- Front balancing plane of a small servo rotor: metal is taken off here to balance it. It should also add about 0.006 kg cm² of inertia.
- Datum: front face of the rotor core, distances forward.
- Shaft seat: 10.019–10.025 mm, from 0 to 3.3, then a relief groove 9.6 mm across up to an 11 mm shoulder at 4.0.
- Magnets: their ends are flush with the core at 0, between about 16.6 and 20.4 mm across. Their flux must not be short-circuited.
- Fixed resin and winding caps surround it, with a bore of 21.8 mm.
- It turns at up to 5000 rpm, and must stay tight at 100 °C.
- Quantity: 30,000 yearly.

Because the ring lies against the magnets' ends, steel would short-circuit them. Brass doesn't, it is dense, and C360 turns fast from bar.

The outside is 21 mm, which leaves 0.4 mm all round inside the resin and caps. At 4 mm long the ring adds π/2 × 0.0085 g/mm³ × 4 × (10.5⁴ − 5⁴) = 616 g mm², or 0.006 kg cm².

Brass grows more than the steel shaft: 9 × 10⁻⁶ × 80 K × 10 mm opens the fit by 0.007 mm at 100 °C. The bore is therefore reamed to 10.000–10.009 mm, at least 0.010 mm tight when cold, so some grip always remains. Outside and bore are cut in one chucking, so the ring adds little imbalance of its own. Chamfers of 0.3 mm at both ends of the bore lead it onto the shaft either way round.

The model, in FreeCAD:

```python
"""Balancing ring."""

import FreeCAD as App
import Part
from FreeCAD import Vector

EDGE = 0.3
CORE_BORE = 10
COLLAR_D = 21  # the ring's outside: turns inside the resin and caps, 0.4 clear all round
BALANCE_L = 4


def half_section(points):
    """The half section (radius, z) of a round piece."""
    corners = [Vector(r, 0, z) for r, z in points]
    return Part.Face(Part.makePolygon(corners + corners[:1]))


def bush_bore(d, length):
    """Section of a bore with a lead-in at each end."""
    return [(d / 2 + EDGE, 0), (d / 2, EDGE), (d / 2, length - EDGE), (d / 2 + EDGE, length)]


BALANCE_OUTSIDE = [(COLLAR_D / 2 - EDGE, 0), (COLLAR_D / 2, EDGE), (COLLAR_D / 2, BALANCE_L - EDGE), (COLLAR_D / 2 - EDGE, BALANCE_L)]

ring = half_section(BALANCE_OUTSIDE + bush_bore(CORE_BORE, BALANCE_L)[::-1]).revolve(Vector(0, 0, 0), Vector(0, 0, 1), 360)

result = ring
Part.show(result)
```
